Three of these gears share the last reduction of a mower's wheel drive, so 120,000 are needed a year. Each runs between a 15-tooth sun and a 57-tooth ring, module 0.5 and 20 degrees, on a centre distance of 9 mm. It turns on a fixed hardened pin of 4 mm, which stands 6.8 mm out of its carrier's face. A washer lies 7.2 mm from that face. At peak the pin takes 296 N, half from each mesh, and the direction of drive reverses often. The gear turns on its pin at 114 rpm in grease. It is dropped onto the pin from above by hand and must find its mesh.

The centre distance sets 21 teeth. Each tooth takes 148 N at peak, first on one flank and then on the other. On a 7 mm face with a form factor of about 0.33 the root sees 148 / (7 x 0.5 x 0.33) = 128 MPa, fully reversed. Case-hardened 16MnCr5 bears that and gives the flanks and the bore a hard surface.

The gear has nothing beside its teeth, so a hob passes straight through.

The 7 mm face leaves 0.2 mm of end play. The bore is 4.05 mm, 0.05 mm over the pin, with 2.6 mm of steel between it and the tooth roots. The teeth are chamfered by 0.3 mm at both ends, so the gear slides into mesh whichever way up it is dropped.

The part in CadQuery (millimetres):

```python
"""Output planet."""

from math import acos, cos, degrees, pi, radians, sin, tan
import cadquery as cq

LEAD_IN = 0.3
MODULE, PRESSURE_ANGLE, BACKLASH = 0.5, 20, 0.04  # backlash off each tooth
PLANET_TEETH = 21
OUTPUT_FACE = 7
OUTPUT_BORE = 4.05


def polar(r, angle):
    return r * cos(radians(angle)), r * sin(radians(angle))


def flank(teeth, tip_r, thinning):
    """(radius, half angle) at the foot, the middle and the tip of an involute flank."""
    pitch_r = MODULE * teeth / 2
    base_r = pitch_r * cos(radians(PRESSURE_ANGLE))

    def involute(r):
        return tan(acos(base_r / r)) - acos(base_r / r)

    half = (pi * MODULE / 2 - thinning) / (2 * pitch_r) + involute(pitch_r)
    return [(r, degrees(half - involute(r))) for r in (base_r, pitch_r, tip_r)]


def gear_outline(teeth, root_r, tip_r, thinning):
    """A spur gear with a tooth centred on +x."""
    points, step = flank(teeth, tip_r, thinning), 360 / teeth
    (foot_r, foot), (mid_r, mid), (_, tip) = points
    outline = cq.Workplane("XY").moveTo(*polar(root_r, -foot))
    for k in range(teeth):
        a = k * step
        outline = (
            outline.lineTo(*polar(foot_r, a - foot))
            .threePointArc(polar(mid_r, a - mid), polar(tip_r, a - tip))
            .threePointArc(polar(tip_r, a), polar(tip_r, a + tip))
            .threePointArc(polar(mid_r, a + mid), polar(foot_r, a + foot))
            .lineTo(*polar(root_r, a + foot))
            .threePointArc(polar(root_r, a + step / 2), polar(root_r, a + step - foot))
        )
    return outline.close()


def tip_radius(teeth):
    return MODULE * (teeth / 2 + 1)


def spur(teeth, backlash=BACKLASH):
    return gear_outline(teeth, MODULE * (teeth / 2 - 1.25), tip_radius(teeth), backlash)


teeth = PLANET_TEETH
face = OUTPUT_FACE
bore = OUTPUT_BORE

result = (
    cq.Workplane("XY")
    .circle(tip_radius(teeth))
    .extrude(face)
    .edges("%CIRCLE")
    .chamfer(LEAD_IN)
    .intersect(spur(teeth).extrude(face))
    .faces(">Z")
    .workplane(origin=(0, 0, 0))
    .hole(bore)
)
```
